- Carries the small wheel that holds the right half of a floor scrubber's squeegee at its working height.
- Datum: the wheel's axle at floor level, in the wheel's middle plane. The wheel is 50 mm across and 36 wide, on a sleeve 42 mm long with an M6 screw through it.
- The squeegee bar runs ahead of the wheel, its top 43 mm above the floor. Two M6 threads in it lie 97 mm ahead and 9 to the left, and 108 ahead and 12 to the right. Spacers there hold this part 10 mm above the bar.
- The wheel's height must be adjustable by 2 mm up and down, as that sets how hard the rubber blade presses.
- Load: 100 N up on the wheel.
- Wet floor, detergent, kicks. 150 a year.

The wheel sits nearly 100 mm behind its screws, so the part is a small cantilever and wants depth. A channel folded from 2 mm DC01 gives that, and its two sides serve as the wheel's cheeks. It is laser-cut, folded, tumbled and powder-coated.

The channel is 42 mm wide inside, just what the wheel's sleeve fills. Its top lies 53 to 55 mm above the floor, 3 mm over the wheel, and 1 mm at the highest setting. Upright slots of 6.6 × 10.6 mm let the axle move 2 mm either way.

Over the bar the sides are cut back to 44 mm above the floor, 1 mm clear of its top. What is left is 11 mm deep: 100 N × 97 mm is 9.7 N·m, and on a section modulus of about 125 mm³ that makes 78 MPa at the first screw. A flat 2 mm strip of the same width would see over 300.

The part in CadQuery (millimetres):

```python
"""Right fork. x runs to the right, y ahead and z up from the floor; the brief's datum lies at x = 275, y = -80, z = 0."""

import math
import cadquery as cq

BAR_TOP = 43
BAR_APEX, BAR_SWEEP, BAR_KNEE_X, BAR_TIP_SWEEP, BAR_R, BAR_KNEE_R = -83, 20.5, 275, 36, 185, 150
FORK_AT = (281, 305)
FORK_HALF = 23
FORK_T = 2
FORK_Z = 53
SUPPORT_Y = -80
SUPPORT_D = 50
FORK_HOLE_Y = -14
CLEAR = {3: 3.4, 4: 4.5, 5: 5.5, 6: 6.6, 8: 9}
sin, cos, tan = (lambda a, f=f: f(math.radians(a)) for f in (math.sin, math.cos, math.tan))

BAR_KNEE = (BAR_KNEE_X, BAR_APEX + BAR_KNEE_X * tan(BAR_SWEEP))


def bar_spot(s):
    """The point on the bar's knee bend that lies s along the bar from its middle."""
    leg = BAR_KNEE_R * tan((BAR_TIP_SWEEP - BAR_SWEEP) / 2)
    straight = BAR_KNEE_X / cos(BAR_SWEEP) - BAR_R * tan(BAR_SWEEP) - leg
    bend_start = BAR_R * math.radians(BAR_SWEEP) + straight
    sweep = BAR_SWEEP + math.degrees((s - bend_start) / BAR_KNEE_R)
    return (
        BAR_KNEE[0] - leg * cos(BAR_SWEEP) + BAR_KNEE_R * (sin(sweep) - sin(BAR_SWEEP)),
        BAR_KNEE[1] - leg * sin(BAR_SWEEP) + BAR_KNEE_R * (cos(BAR_SWEEP) - cos(sweep)),
    )


x, top = BAR_KNEE_X, FORK_Z + FORK_T
length = 42 - (SUPPORT_Y - 12)

# folded sheet, open below
base = cq.Workplane("XY", origin=(x, SUPPORT_Y - 12, 14))
inside = (
    base.box(2 * (FORK_HALF - FORK_T), length, FORK_Z - 14, centered=(True, False, False))
    .edges("|Y and >Z")
    .fillet(FORK_T)
)
fork = (
    base.box(2 * FORK_HALF, length, top - 14, centered=(True, False, False))
    .edges("|Y and >Z")
    .fillet(2 * FORK_T)
    .cut(inside)
)

# side walls end behind the bar
bar_space = (
    cq.Workplane("YZ")
    .polyline([(SUPPORT_Y + 14, 0), (SUPPORT_Y + 34, BAR_TOP + 1), (60, BAR_TOP + 1), (60, 0)])
    .close()
    .extrude(400, both=True)
    .edges(cq.selectors.NearestToPointSelector((0, SUPPORT_Y + 34, BAR_TOP + 1)))
    .fillet(8)
)
rear = (
    cq.Workplane("YZ")
    .polyline([(SUPPORT_Y - 20, 30), (SUPPORT_Y - 1, 40), (SUPPORT_Y - 1, 60), (SUPPORT_Y - 20, 60)])
    .close()
    .extrude(400, both=True)
)
# the blade's pressure is set in these slots
slots = (
    cq.Workplane("YZ")
    .center(SUPPORT_Y, SUPPORT_D / 2)
    .slot2D(10.6, 6.6, 90)
    .extrude(400, both=True)
)
bar_holes = (
    cq.Workplane("XY")
    .pushPoints([bar_spot(s) for s in FORK_AT])
    .circle(CLEAR[6] / 2)
    .extrude(top)
)
fork_hole = cq.Workplane("XY").center(x, FORK_HOLE_Y).circle(5 / 2).extrude(top)

result = fork.cut(bar_space).cut(rear).cut(slots).cut(bar_holes).cut(fork_hole)
```
